- Lower seat for two coil springs that press a vehicle's drive wheel on to the floor. The springs push down on it; two rods pull it up.
- Datum: the middle of its top face, x along the row.
- Springs: 68 mm outside diameter, at x = ±110, each centred by a separate 48 mm round pilot.
- Rods: M12 at x = ±40, with nuts underneath that wind the springs to length.
- Each spring gives 1,470 N as set, and 1,760 N at the top of the wheel's swing.
- Frame webs stand 288 mm to either side of the middle.
- Open to floor dust and damp.
- Quantity: 120 a year.

This is a short beam: the rods hold it at ±40 mm and the springs load it 70 mm further out. The bending moment is 1,760 N x 70 mm = 123 N m, and the weakest section runs through a rod hole.

A flat plate does the job. With 12.7 mm S355, 72 mm wide and drilled 13.5 mm, the section modulus there is 58.5 x 12.7² / 6 = 1,570 mm³. That gives 78 MPa, well under the steel's 355 MPa yield, so ribs would add welding for nothing.

The outline follows the springs. At 296 x 72 mm it reaches 4 mm past them at the ends and 2 mm at the sides, and the 30 mm corner radii still leave the coils fully supported. It is plasma-cut, drilled, and coated once the pilots are welded on. The springs' 8 mm wire leaves them 52 mm inside, so only 2 mm is free round a pilot, and a fillet weld there would lift the end coil. Each pilot therefore needs a 4 mm chamfer round its foot, with the weld laid in it and standing less than 2 mm proud of the pilot's side.

The model, in OpenSCAD:

```openscad
// Spring bar. It hangs on two rods, whose nuts wind the springs to their length.
//
// Origin in the middle of its underside; the brief's datum, the top face, lies at z = 12.7.

$fn = 96;

PLATE_13 = 12.7;
CLEAR_12 = 13.5;
SPRING_BAR = [296, 72];
ROD_X = 40;
eps = 0.01;

module rounded(size, radius) {
    offset(r = radius)
        square([size[0] - 2 * radius, size[1] - 2 * radius], center = true);
}

difference() {
    linear_extrude(PLATE_13)
        rounded(SPRING_BAR, 30);
    for (x = [-ROD_X, ROD_X])
        translate([x, 0, -eps])
            cylinder(d = CLEAR_12, h = PLATE_13 + 2 * eps);
}
```
